Design the part that holds a hydraulic cylinder together, four to a cylinder. They pull its two end blocks on to the tube between them.

Measure from the face of the head block on which the tube stands:
- The head has M16 threads, 28 mm deep, in a square of 104 mm round the cylinder's axis.
- The tube is 120 mm across outside and runs from 0 to 1,411 mm.
- The cap block runs from 1,411 to 1,501 mm, with 17.5 mm through holes in the same square.
- Standard M16 nuts, 14.8 mm high, seat on the cap at 1,501 mm.

The bore is 100 mm and the relief valve opens at 105 bar. That parts the blocks with 7,854 mm² x 10.5 N/mm² = 82 kN, shared by four. The blocks must stay tight on the tube at every stroke. Forming oil drips on the cylinder. With two cylinders to a machine and 20 machines, that makes 160 a year.

Each rod carries 82.5 / 4 = 20.6 kN at relief pressure, and has to be tightened beyond that so the blocks never lift off the tube. In an M16 thread, with a stress area of 157 mm², 20.6 kN makes 131 N/mm². I choose tempered 42CrMo4, which leaves room for a tightening force of 30 kN, or 191 N/mm².

The rod is bright bar, 16 mm thick and 1,544 mm long, faced and threaded on the lathe at its ends only. So long and thin a bar would bend away from a tool along its middle, and it needs no other shape there. It clears the tube by 5.5 mm. At 30 kN it stretches by about 1 mm, which keeps the joint tight as it settles.

Both threads are 35 mm long. One end enters the head by 24 mm and stays short of the thread's bottom. The other stands 4 mm past the nut, and its thread begins 16 mm below the nut's seat, so the nut cannot run out of thread.

CAD program (build123d, mm):

```python
"""Tie rod."""

from build123d import *

STROKE = 1321
PISTON_L = 58
END_L = 90
SPIGOT = 16
TIE_ROD = 16
TUBE_L = STROKE + PISTON_L + 2 * SPIGOT
TIE_ROD_Z = (-24, TUBE_L + END_L + 19)


def revolved(*corners):
    """A round body about z from the corners of its half section: (diameter, z) or (diameter, z, chamfer)."""
    points, outline = [Vector(corner[0] / 2, 0, corner[1]) for corner in corners], []
    for k, (corner, at) in enumerate(zip(corners, points)):
        near = (points[k - 1], points[(k + 1) % len(points)])
        outline += [at + (p - at).normalized() * corner[2] for p in near] if len(corner) > 2 else [at]
    add(Solid.revolve(Face(Wire.make_polygon(outline)), 360, Axis.Z))


with BuildPart() as rod:  # M16 at both ends
    revolved((0, TIE_ROD_Z[0]), *((TIE_ROD, z, 1.5) for z in TIE_ROD_Z), (0, TIE_ROD_Z[1]))

result = rod.part
```
